In a delivery robot, the battery lifts out through a hatch in a chassis plate. The computer, a converter and a control board live on top of that hatch and must come away together in one lift. Positions are in mm from the hatch's centre.

Requirements:
- Cover the hatch, 208 (x) x 200 (y), and screw to M4 threads in the plate on 170 x 222.
- Computer, 0.56 kg: four M4 threads in its base on 75 x 75, centred at (-44, 50).
- Converter, 0.24 kg: M4 threads in its base at (72, 24) and (72, 80).
- Control board: 4.2 mm press-in standoffs on 130 x 74, centred at (0, -60).
- A grommet's rim stands at x = -119 and a circuit board's edge at x = 122.
- Dry, indoors; 25 a year.

A flat sheet is enough, because the hatch beneath leaves room for screw heads. Computer and converter are screwed from below, and all six of their screws fall inside the opening, so none needs countersinking.

The tray is 236 mm square with 10 mm corners. It overlaps the hatch by 14 mm in x and 18 mm in y, and stays between grommet and circuit board.

I take 2 mm aluminium 5052. About 10 N of equipment spread over the 222 mm between the screw rows makes it sag 0.13 mm, so it needs no folded edges. Laser cutting gives the outline and 4.5 mm clearance holes for all M4 screws. The four 4.2 mm standoff holes are drilled, since their press fit depends on the size.

CAD program (CadQuery, mm):

```python
"""Electronics tray."""

import cadquery as cq

SHEET_T = 2
STANDOFF_D = 4.2
E_TRAY = (236, 236)
E_TRAY_HOLES = (170, 222)
COMPUTER_AT = (-44, 50)
COMPUTER_HOLES = 75  # VESA 75
CONVERTER_AT = (72, 52)
CONVERTER_HOLES = 56
CONTROL_AT = (0, -60)
CONTROL_HOLES = (130, 74)
CLEAR = {3: 3.4, 4: 4.5, 5: 5.5, 6: 6.6, 8: 9}


def grid(dx, dy, x=0, y=0):
    return [(x + i * dx / 2, y + j * dy / 2) for j in (-1, 1) for i in (-1, 1)]


CONTROL_SCREWS = grid(*CONTROL_HOLES, *CONTROL_AT)
COMPUTER_SCREWS = grid(COMPUTER_HOLES, COMPUTER_HOLES, *COMPUTER_AT)
CONVERTER_SCREWS = [(CONVERTER_AT[0], CONVERTER_AT[1] + s * CONVERTER_HOLES / 2) for s in (-1, 1)]

tray = (
    cq.Workplane("XY")
    .rect(*E_TRAY)
    .extrude(SHEET_T)
    .edges("|Z")
    .fillet(10)
)
holes = (
    cq.Workplane("XY")
    .pushPoints(grid(*E_TRAY_HOLES) + COMPUTER_SCREWS + CONVERTER_SCREWS)
    .circle(CLEAR[4] / 2)
    .extrude(SHEET_T)
)
standoff_holes = (
    cq.Workplane("XY")
    .pushPoints(CONTROL_SCREWS)
    .circle(STANDOFF_D / 2)
    .extrude(SHEET_T)
)

result = tray.cut(holes).cut(standoff_holes)
```
